The nose of a toy quadcopter carries a white light that shows the pilot which way it faces. This part covers the LED and spreads its light forward. Datum: the front face of the LED's board, on the optical axis.

- The board is 0.8 mm thick, with two 1.1 mm holes at 1.55 mm left and right of the axis and 1.45 mm above it.
- The LED needs clear room 2.8 mm across and 1.1 mm deep.
- Two shells close round the part, above and below. Together they form a 5.7 mm bore up to 1.12 mm ahead of the board, then a 5.1 mm bore to the outside.
- A rib in each shell, about 1 mm thick, stands 0.12 mm behind the board and backs it against a push from the front.
- The nose's foremost edge is 2.3 mm ahead of the board. The part should end about flush with it.
- It takes knocks from the corners of furniture and must not be pushed out or fall out.
- Yearly need: 200,000.

Polycarbonate is clear and tough enough for a part that takes knocks, and it moulds well in a polished cavity.

A 5.5 mm flange, 1.0 mm thick, sits in the wider bore behind a 4.9 mm barrel. Once the shells close, the step keeps the lens in, with 0.12 mm of play ahead of the flange and 0.1 mm round both diameters. A knock on the front goes through the flange into the board and the ribs behind it. The front is 2.3 mm from the board, flush with the nose's foremost edge, and slightly domed.

A pocket 2.9 mm wide at the back leaves room for the LED under a 1.0 mm front wall.

Two 1.0 mm pegs, as long as the board is thick, enter its holes. They centre the lens on the LED and give a place for a drop of adhesive, so lens and board go into the nose as one unit. All steps face one way, so the mould parts at the back and the gate mark hides on the flange.

The model, in build123d:

```python
"""Lens. z = 0 is its back; the light leaves along +z."""

from build123d import *

LENS_D, LENS_FRONT, LENS_WALL = 4.9, -27.9, 1.0
LENS_SHOULDER, LENS_FLANGE_D, LENS_POCKET_D = -26.6, 5.5, 2.9
LENS_BACK = LENS_SHOULDER + LENS_WALL
LENS_PEGS, LENS_PEG_D = [(1.55, 1.45), (-1.55, 1.45)], 1.0  # they locate the lens on the LED board
BOARD_T = 0.8
HIGH = (Align.CENTER, Align.CENTER, Align.MAX)


def dome_radius(r, rise):
    return (r**2 + rise**2) / (2 * rise)


front, barrel = LENS_BACK - LENS_FRONT, LENS_D / 2
with BuildPart() as lens:
    with BuildSketch(Plane.XZ):
        with BuildLine():
            Polyline((0, front), (0, front - LENS_WALL), (LENS_POCKET_D / 2 - 0.05, front - LENS_WALL - 0.1), (LENS_POCKET_D / 2, 0), (LENS_FLANGE_D / 2, 0), (LENS_FLANGE_D / 2 - 0.02, LENS_WALL), (barrel, LENS_WALL), (barrel - 0.02, front - 0.45))
            RadiusArc((barrel - 0.02, front - 0.45), (0, front), -dome_radius(barrel - 0.02, 0.45))
        make_face()
    revolve(axis=Axis.Z)
    with Locations(*LENS_PEGS):
        Cone(LENS_PEG_D / 2 - 0.02, LENS_PEG_D / 2, BOARD_T, align=HIGH)

result = lens.part
```
